Two tubes run along a drone's chassis, one each side, and help to hold its landing legs. They need a tie to the chassis partway along.

Use the deck's underside, on the centre line, as datum. The deck is 1 mm thick; on it stands an 8 mm thick wall across the chassis, with M4 threads in its foot at Y ±14. The tubes are 16 mm outside, at Y ±115 and 23 mm below datum.

When the drone skids on landing, the legs try to tip. With 193 N on this module's feet and a friction of 0.5, that puts about 110 N up or down on each tube here. Keep it light. It is exposed to weather, and 80 are needed a year.

The bar lies flat under the deck, directly below the wall, and is clamped by two M4 screws that pass up through it into the wall's foot. Its 8 mm thickness matches that wall.

The worst case is both tubes pulling down. Each 110 N acts 101 mm outside its screw, which gives 11.1 N·m at the screw hole. There the bar is 11 mm deep with 3.5 mm of width left beside the 4.5 mm hole. The stress is 11,100 / (3.5 × 11² / 6) = 157 MPa. 6061-T6 yields near 275 MPa, so I keep the bar this slim.

At the ends it curves down into eyes with 3.5 mm of wall. Their 16.1 mm bores leave a 0.1 mm bond gap on the tube's diameter. The profile is milled from 8 mm plate, then drilled from below.

CAD program (build123d, mm):

```python
"""Cross bar."""

import math
from functools import cache
from build123d import *

SIDES = (1, -1)
CLEAR = {3: 3.4, 4: 4.5, 5: 5.5, 6: 6.6}         # clearance holes
GLUE = 0.1
WALL_T = 8
WALL_BOLTS = 14
SIDE_Y = 115
SIDE_Z = -23
TUBE_D = 16


def wrap(circles):
    """A face inside a band that is led anticlockwise round circles (x, y, radius); it passes behind those of negative radius."""
    normals = []
    for (x0, y0, r0), (x1, y1, r1) in zip(circles, circles[1:] + circles[:1]):
        normals.append(math.atan2(y1 - y0, x1 - x0) - math.acos((r0 - r1) / math.hypot(x1 - x0, y1 - y0)))
    runs = []
    for k, (x, y, r) in enumerate(circles):
        sweep = math.copysign((math.copysign(1, r) * (normals[k] - normals[k - 1])) % math.tau, r)
        runs.append([Vector(x + r * math.cos(a), y + r * math.sin(a)) for a in (normals[k - 1] + sweep * s for s in ((0, 0.5, 1) if r else (0,)))])
    return joined(runs)


def joined(runs):
    edges = [Edge.make_three_point_arc(*run) for run in runs if len(run) == 3]
    edges += [Edge.make_line(a[-1], b[0]) for a, b in zip(runs, runs[1:] + runs[:1]) if (a[-1] - b[0]).length > 1e-6]
    face = Face(Wire(edges))
    return face if face.normal_at().Z > 0 else -face


def mirrored(half):
    """Corners or circles of an outline's +x half, and then those of its mirror image."""
    return half + [(-x, y, r) for x, y, r in half[::-1] if x]


def spun(profile):
    """The solid that a profile of (radius, z) sweeps about Z."""
    return Solid.revolve(Face(Wire.make_polygon([(r, 0, z) for r, z in profile])), 360, Axis.Z)


def bore(d, depth, lead=0.0):
    """Cuts a flat-bottomed hole into the face at each present location."""
    mouth = [(d / 2 + lead, 0), (d / 2, -lead)] if lead else [(d / 2, 0)]
    add(spun([(0, 0), *mouth, (d / 2, -depth), (0, -depth)]), mode=Mode.SUBTRACT)


EYE_R, CROSS_BAR = TUBE_D / 2 + 3.5, 11          # round the tubes; depth of the cross bar


def side_eyes():
    with Locations(*[(s * SIDE_Y, SIDE_Z) for s in SIDES]):
        Circle((TUBE_D + GLUE) / 2, mode=Mode.SUBTRACT)


@cache
def make_cross_bar():
    with BuildPart() as bar:
        with BuildSketch(Plane.YZ):
            add(wrap(mirrored([(88, -CROSS_BAR - 12, -12), (SIDE_Y, SIDE_Z, EYE_R), (100, -10, 10)])))
            side_eyes()
        extrude(amount=WALL_T / 2, both=True)
        with Locations(*[(0, s * WALL_BOLTS, 0) for s in SIDES]):
            bore(CLEAR[4], CROSS_BAR)
    return bar.part


result = make_cross_bar()
```
